In the welded steel frame of a patrol robot, an upper rail carries the battery and the rear casters. This post ties it down to the lower rail, near the back.

Datum: the post's centre line, at the top face of the lower rail.

- Both rails are 30 mm wide. The upper rail's underside is 155 mm above the datum, and this rail runs on to the rear past the post.
- The lower rail ends 15 mm behind the datum, and nothing may stand out more than 0.5 mm behind that end.
- A sheet bulkhead lies against the back of the post. It is held by M6 screws 25 and 130 mm above the datum, and must come off for service.
- When the casters hit a step, the upper rail pulls the post upward with up to 1.4 kN.
- Some spray from the casters may seep past the bulkhead.
- 200 are needed a year.

The post has to fill a gap of 155 mm between two 30 mm rails and carry a modest pull. A length of 30 × 30 × 2 mm square tube in S235 does this. It is sawn square at both ends. The foot is welded all round, and the top on its front and both sides. The post's faces line up with the rails' sides and with the lower rail's end.

A weld bead on the rear face would stand out 1 mm or more, where 0.5 mm is allowed. At the foot it is therefore ground flush, so the bulkhead gets a flat seat. At the top, the upper rail runs on and leaves a corner that can't be ground flush. That edge stays unwelded, and is closed with sealant, wiped flush, after coating. The other three sides carry the 1.4 kN with less than 30 MPa in a 1.4 mm throat.

The tube's weakest section is at a screw hole, with about 199 mm² left. The pull of 1.4 kN gives 7 MPa there, so the wall is chosen for easy welding and not for strength.

A 2 mm wall holds only two turns of an M6 thread. I therefore drill two 9 mm holes in the rear wall alone, at 25 and 130 mm, for blind rivet nuts. These can be set from outside after coating. They must have small heads, which stand out 0.4 mm; a common flat head stands out 1 mm or more. The coating keeps off the spray.

CAD program (CadQuery, mm):

```python
"""Short post."""

import cadquery as cq

TUBE, TUBE_WALL, TUBE_R = 30, 2, 3
RAIL_Z, WAIST_Z = 150, 335
RAIL_TOP = RAIL_Z + TUBE / 2
RIVET_NUT_D = 9
BULKHEAD_SCREW_Z = (190, 295)

length = WAIST_Z - RAIL_Z - TUBE
size = TUBE
thickness = TUBE_WALL

bore = (
    cq.Workplane("XY")
    .rect(size - 2 * thickness, size - 2 * thickness)
    .extrude(length)
    .edges("|Z")
    .fillet(TUBE_R - thickness)
)
drills = (
    cq.Workplane("YZ", origin=(-size / 2, 0, 0))
    .pushPoints([(0, z - RAIL_TOP) for z in BULKHEAD_SCREW_Z])
    .circle(RIVET_NUT_D / 2)
    .extrude(thickness)
)
tube = (
    cq.Workplane("XY")
    .rect(size, size)
    .extrude(length)
    .edges("|Z")
    .fillet(TUBE_R)
    .cut(bore)
    .cut(drills)
)

result = tube
```
